Between the deck and the floor of a model excavator's undercarriage, the box is open at front and rear. Design the upright that closes it; one shape should serve both ends, 600 a year.

Datum: slewing axis at ground level, x across, y toward the end in question. The floor's top is at z = 57.5. The deck's underside is level at z = 74 out to about x = ±60, then bends down by 11° at 40 mm radius. The side walls stand at x = ±91.5. Deck and floor share one edge: y = 69.5 on the centreline, a 125 mm radius curving away into 25° lines, then 37° lines from x = ±58 to the walls. Stay inside that edge, with room to join the parts from outside.

The upper body's 14 kg, when it stands 80 mm off centre, puts up to 117 N of shear into the box toward one wall. Mud and water reach every face.

One strip of 1.5 mm mild steel runs from wall to wall, so the corners need no joints of their own. It is laser-cut, rolled in the middle, bent at two knees, welded in and powder-coated.

The web follows the shared edge 1 mm inside it, which leaves a ledge for an outside weld. That makes the rolled middle 126 mm in radius. Each knee turns by only 12°, over a 2 mm inner radius.

The lower edge is straight and stands on the floor. The upper edge is cut to the deck's underside, so the web is 16.5 mm high in the middle and about 10.4 mm at the walls. There, even one web alone would take the 117 N at 117 / (10.4 × 1.5) = 7.5 MPa. Thickness is therefore a matter of welding and handling, not of strength. The shape is symmetrical, so the same piece, turned round, closes the other end.

CAD program (build123d, mm):

```python
"""Cross web. It closes the box between deck and belly plate, from leg to leg."""

import math
from build123d import *

GAUGE = 228
THIN, SHEET, PLATE = 1.5, 2, 3  # the sheet gauges of the frame
BEND_R = 2
INSIDE = 19.5  # half the inside width of a track's side frame, whose middle is at x = GAUGE / 2
INNER_U = -INSIDE - PLATE
COVER_L = 210
DECK_Z, DECK_FLAT, DECK_DROP, DECK_BEND_R = 76, 60, 11, 40
DECK_X = GAUGE / 2 + INNER_U
WAIST_Y, WAIST_R, WAIST_ANGLE, LEG_X, LEG_ANGLE = 69.5, 125, 25, 58, 37
WEB_SETBACK = 1
BELLY_Z = 56


def sin(degrees):
    return math.sin(math.radians(degrees))


def cos(degrees):
    return math.cos(math.radians(degrees))


def tan(degrees):
    return math.tan(math.radians(degrees))


def polar(radius, degrees):
    return radius * cos(degrees), radius * sin(degrees)


def outline(corners):
    """A face through the corners (x, y), or (x, y, radius) where one is rounded."""
    area = sum(a[0] * b[1] - b[0] * a[1] for a, b in zip(corners, [*corners[1:], corners[0]]))
    with BuildSketch() as sketch:
        Polygon(*[c[:2] for c in (corners if area > 0 else corners[::-1])], align=None)
        for x, y, radius in (c for c in corners if len(c) == 3):
            fillet(sketch.vertices().sort_by_distance((x, y, 0))[0], radius)
    return sketch.sketch


def bent_section(corners, thickness):
    """The section of a bent sheet. Its middle runs through the corners (x, y, inner radius)."""
    ways = [(Vector(b[:2]) - Vector(a[:2])).normalized() for a, b in zip(corners, corners[1:])]
    faces = {1: [], -1: []}
    for corner, before, after in zip(corners, [ways[0], *ways], [*ways, ways[-1]]):
        mitre = Vector(0, 0, thickness / 2).cross(before + after) / (1 + before.dot(after))
        for hand, points in faces.items():
            point = Vector(corner[:2]) + mitre * hand
            outside = before.cross(after).Z * hand < 0
            points.append((point.X, point.Y, *[radius + thickness * outside for radius in corner[2:]]))
    return outline(faces[1] + faces[-1][::-1])


def waist(setback, end):
    """The rear edge of the X-shaped centre frame, or a line so far inside it: (y of the apex, knee, leg's end)."""
    apex = WAIST_Y - WAIST_R * (1 / cos(WAIST_ANGLE) - 1)
    knee = Vector(LEG_X, apex + LEG_X * tan(WAIST_ANGLE)) + Vector(polar(setback / cos((LEG_ANGLE - WAIST_ANGLE) / 2), (LEG_ANGLE + WAIST_ANGLE) / 2 - 90))
    return apex - setback / cos(WAIST_ANGLE), (knee.X, knee.Y), (end, knee.Y + (end - knee.X) * tan(LEG_ANGLE))


def web_path():
    apex, knee, end = waist(WEB_SETBACK + THIN / 2, DECK_X - THIN / 2 * sin(LEG_ANGLE))
    return [(-end[0], end[1]), (-knee[0], knee[1], BEND_R), (0, apex, WAIST_R + WEB_SETBACK), (*knee, BEND_R), end]


under, flat = DECK_Z - SHEET, DECK_FLAT - SHEET / 2 * tan(DECK_DROP / 2)
low = under - (DECK_X + 1 - flat) * tan(DECK_DROP)
with BuildPart() as web:
    with BuildSketch(Plane.XY.offset(BELLY_Z + THIN)):
        add(bent_section(web_path(), THIN))
    extrude(amount=DECK_Z - BELLY_Z, dir=(0, 0, 1))
    with BuildSketch(Plane.XZ):
        add(outline([(-DECK_X - 1, 0), (DECK_X + 1, 0), (DECK_X + 1, low), (flat, under, DECK_BEND_R), (-flat, under, DECK_BEND_R), (-DECK_X - 1, low)]))
    extrude(amount=COVER_L, both=True, mode=Mode.INTERSECT)

result = web.part
```
